- A deck across a robot joint, between motor and electronics. Datum: joint axis, angles from the wire port.
- Lies on four M3 standoffs at radius 50 mm, at 30, 135, 225 and 330°, in a housing of 113.4 mm bore.
- Centre: holds a bearing of 21 mm outside diameter, 4 mm wide.
- At 90°, radius 49.5: a solenoid on top with a rod that goes down through the deck and has a 2.5 mm collar, which slides 2.7 mm up and down inside the deck's hole; M2 screws 4.2 mm to either side.
- At 205°, radius 30: a read head underneath, two M2 screws 13 mm apart; its leads go up at the edge.
- Wires pass the edge at 0° in a lane 40 mm wide, and motor leads at 270°.
- Takes heat from transistors through a 27 × 11 mm pad centred 26 mm out at 270°.
- 12,000 a year.

A flat plate does all of this, so it is stamped from 5052-H32 sheet; the holes narrower than the sheet is thick are drilled. Aluminium spreads the transistors' heat and passes it on to the housing.

The sheet is 4 mm thick, the full width of the bearing, which therefore sits in a plain through hole. That hole is reamed after stamping, because a punched edge is neither round nor square enough; the bearing is glued in.

The disc is 109 mm across. It clears the housing by 2.2 mm and leaves 2.8 mm of metal outside the 3.4 mm standoff holes. A notch 40 mm wide, cut back to 47 mm from the axis, frees the port's wires. A notch 9 mm wide and 8.2 mm deep passes the motor leads, and a smaller one the encoder's. The rod has a 3 mm hole, in which its collar slides with 0.25 mm to spare all round. The play of the solenoid's screws can take 0.2 mm of that, so the rod is centred in the hole before they are tightened. The M2 screws have 2.4 mm holes, which leave some play to set the read head.

The part in build123d (millimetres):

```python
"""Large mounting plate."""

import math
from types import SimpleNamespace as Sizes
from build123d import *

WRIST_LENGTH = 94.65
LARGE = Sizes(
    name="Large", radius=59.5, lip=8.5, port_r=58, port_z=68, port_x=68, rim_z=108.5,
    cap_top=136, cap_tilt=8, cap_wall=2.4, crown=(10, 13), posts={30: 20, 135: 12, 225: 12, 330: 20}, post_r=50,
    screw=4, coupling_n=10, coupling_r=50, coupling_length=12, twist=11, flange=3.5,
    wall=2.2, port_wall=2, window=(26, 48), pilot_r=44, lock_screw=18, boss=(11, 8.5), guard=22,
    gear=25, gear_r=55, gear_z=(17, 39), gear_n=12, gear_screw_r=51, gear_screw=30, brim=3,
    spline_r=42.5, spline_z=(5, 15), spline_screw_r=38.5, spline_screw=12, pitch_r=31.8,
    bearing=("6805", 25, 37, 7), tube_bearing=("6702", 15, 21, 4), tube_bore=12, shaft_bore=18, cam_bore=28, press=0.04, web=3.2,
    stator_r=42.5, stator_z=(51, 64), gap_r=31.5, winding=5.5, stator_rim=2.2, rotor_bore=51,
    star_bore=40, star=1.2, arms=3, arm=(26, 3), star_ring=(28, 22), wave=2.5, washer=(50, 0.6, 4), clutch=(3.65, 280), clip=(37.5, 1.75), hub_seat=61, disc_bore=32, disc_r=32,
    brake="Large brake", pin_r=49.5, pin_angle=90, pin_d=6, pin_hole=21, pin_boss=12, spring=Sizes(outer=5.4, wire=0.35, coils=6),
    solenoid=(10, 12, 30), armature=5, push=(1.4, 3), neck=8, p_clip=(23.5, 0), tie=(46.5, 21),
    post=20, plate=4, board_r=54.5, board_flat=47, ring_r=22, rear_r=34, head_angle=205, reader_angle=180, lead_angle=270,
    sockets={"J1": (37, -8, 90), "J2": (37, 8, 90), "J3": (30, -32, 90), "J4": (30, 32, 90), "J5": (0, -38, 0), "J6": (16, 40, 0),
             "J7": (-37, -20, 90), "J8": (-39, -4, 90)}, capacitors=[(-15, -38), (15, -38), (-25, -27), (25, -21)], pad=(0, -26, 27, 11), bundle=3.2,
    amps=6, rated=108, peak=150)
SMALL = Sizes(
    name="Small", radius=38, lip=7, port_r=37.5, port_z=47.5, port_x=WRIST_LENGTH - 47.5, rim_z=77,
    cap_top=101.5, cap_tilt=0, cap_wall=2, crown=(7, 9), posts={60: 6, 180: 6, 300: 6}, post_r=30,
    screw=3, coupling_n=8, coupling_r=31.5, coupling_length=8, twist=14, flange=2.5,
    wall=2.2, port_wall=2, window=(19, 33), pilot_r=27, lock_screw=14, boss=(7.5, 7.5), guard=19,
    gear=14, gear_r=35, gear_z=(12.5, 27.5), gear_n=8, gear_screw_r=32, gear_screw=20, brim=2,
    spline_r=25, spline_z=(4, 10), spline_screw_r=22, spline_screw=10, pitch_r=17.8,
    bearing=("6802", 15, 24, 5), tube_bearing=("6700", 10, 15, 3), tube_bore=8, shaft_bore=11, cam_bore=17, press=0.03, web=2.6,
    stator_r=25, stator_z=(37, 45), gap_r=17.5, winding=4, stator_rim=1.6, rotor_bore=26,
    star_bore=20, star=1.5, arms=4, arm=(5, 2.5), star_ring=(14, 3), wave=2, washer=(28, 0.4, 3), clutch=(2.75, 90), clip=(19, 1.2), hub_seat=48, disc_bore=14, disc_r=20,
    brake="Brake", pin_r=29, pin_angle=135, pin_d=4, pin_hole=15.5, pin_boss=7, spring=Sizes(outer=3.6, wire=0.25, coils=8),
    solenoid=(9, 12, 24), armature=4, push=(0.9, 2), neck=3.6, p_clip=(16, 90), tie=(19.5, 24),
    post=18, plate=3, board_r=34, board_flat=27.5, ring_r=14.5, rear_r=23, head_angle=212, reader_angle=180, lead_angle=270,
    sockets={"J1": (21.5, -5, 90), "J2": (21.5, 5, 90), "J3": (22, -14, 90), "J4": (22, 14, 90), "J5": (0, -23, 0), "J6": (-5, 26, 0),
             "J7": (-15.5, -19.5, 0), "J8": (-22, -9.5, 90)}, capacitors=[(5, 27), (-4.5, 18.8)], pad=(0, -13.5, 18, 10), bundle=2.8,
    amps=3, rated=11, peak=28)
BOARD = 1.6
BOARD_GAP = 4
BOARD_POST = 16
REAR_PLATE = 2
PIN_CLEAR = 0.7
SPRING_FITTED = 5.5
SOLENOID_SCREWS = 8.4
HEAD_SCREWS = 13
LINE_PITCH = 0.03 * math.pi  # of both code discs, under the one type of read head
CABLE_TIE = (1.8, 0.9, 3.4)
for j in (LARGE, SMALL):
    j.deck = j.stator_z[1]
    j.star_z = j.deck + 7
    j.plate_z = j.deck + j.post
    j.disc_z = j.plate_z - 6
    j.board_z = j.plate_z + j.plate + BOARD_GAP
    j.rear_z = j.board_z + BOARD + BOARD_POST
    j.ring_z = j.rear_z - 7
    j.slide_r = j.gear_r + 1.1
    j.star_r = j.pin_r - j.pin_d / 2 - 0.4
    j.lines = round(math.tau * (j.disc_r - 2) / LINE_PITCH)
    j.grip_z = j.rear_z + REAR_PLATE + 1.2 + j.neck - CABLE_TIE[2] / 2
    j.pin_length = j.star_z - PIN_CLEAR - (j.deck - j.pin_hole + SPRING_FITTED)
CLEARANCE = {2: 2.4, 3: 3.4, 4: 4.5, 6: 6.6}
DOWN = (Align.CENTER, Align.CENTER, Align.MAX)


def polar(r, angle, *z):
    return (r * math.cos(math.radians(angle)), r * math.sin(math.radians(angle)), *z)


def above(z):
    return Plane.XY.offset(z)


def holes(face, points, d, depth, reamed=False):
    return Sizes(face=face, points=points, d=d, depth=depth, thread=None, reamed=reamed)


def drill(patterns):
    """Cuts named hole patterns into the part that is being built."""
    for h in patterns.values():
        with BuildPart(mode=Mode.PRIVATE) as hole:
            Cylinder(h.d / 2, h.depth, align=DOWN)
            if h.thread:
                Cylinder(h.thread / 2, h.length, align=DOWN)
        add([h.face.location * Pos(*p) * hole.part for p in h.points], mode=Mode.SUBTRACT)


def pair(r, angle, apart):
    """Two screws side by side, at a radius and an angle."""
    return [tuple(Vector(r, way * apart / 2).rotate(Axis.Z, angle))[:2] for way in (1, -1)]


def deck_outline(j, solenoid=False):
    """A disc with a flat for the wires from the port and notches for the leads from below."""
    with BuildSketch() as outline:
        Circle(j.board_r)
        with Locations((j.board_flat + 10, 0)):
            Rectangle(20, 2 * j.window[0] - 12, mode=Mode.SUBTRACT)
        for angle, deep, wide in [(j.lead_angle, 0.15 * j.board_r, 9), (j.head_angle, 3.5, 6), *[(j.pin_angle, j.board_r - j.pin_r + 5.5, j.solenoid[1] + 2)] * solenoid]:
            with Locations(polar(j.board_r, angle)):
                RectangleRounded(2 * deep, wide, 1.5, rotation=angle, mode=Mode.SUBTRACT)
    return outline.sketch


def standoff_holes(j, thickness):
    return {"standoffs": holes(above(thickness), [polar(j.post_r, a) for a in j.posts], CLEARANCE[3], thickness + 0.5)}


def mounting_plate_holes(j):
    face, through = above(j.plate), j.plate + 1
    return {**standoff_holes(j, j.plate), "bearing": holes(face, [(0, 0)], j.tube_bearing[2], through, reamed=True),
            "push rod": holes(face, [polar(j.pin_r, j.pin_angle)], 3, through),
            "small screws": holes(face, pair(j.pin_r, j.pin_angle, SOLENOID_SCREWS) + pair(j.disc_r - 2, j.head_angle, HEAD_SCREWS), CLEARANCE[2], through)}


j = LARGE

with BuildPart() as plate:
    extrude(deck_outline(j), j.plate)
    drill(mounting_plate_holes(j))

result = plate.part
```
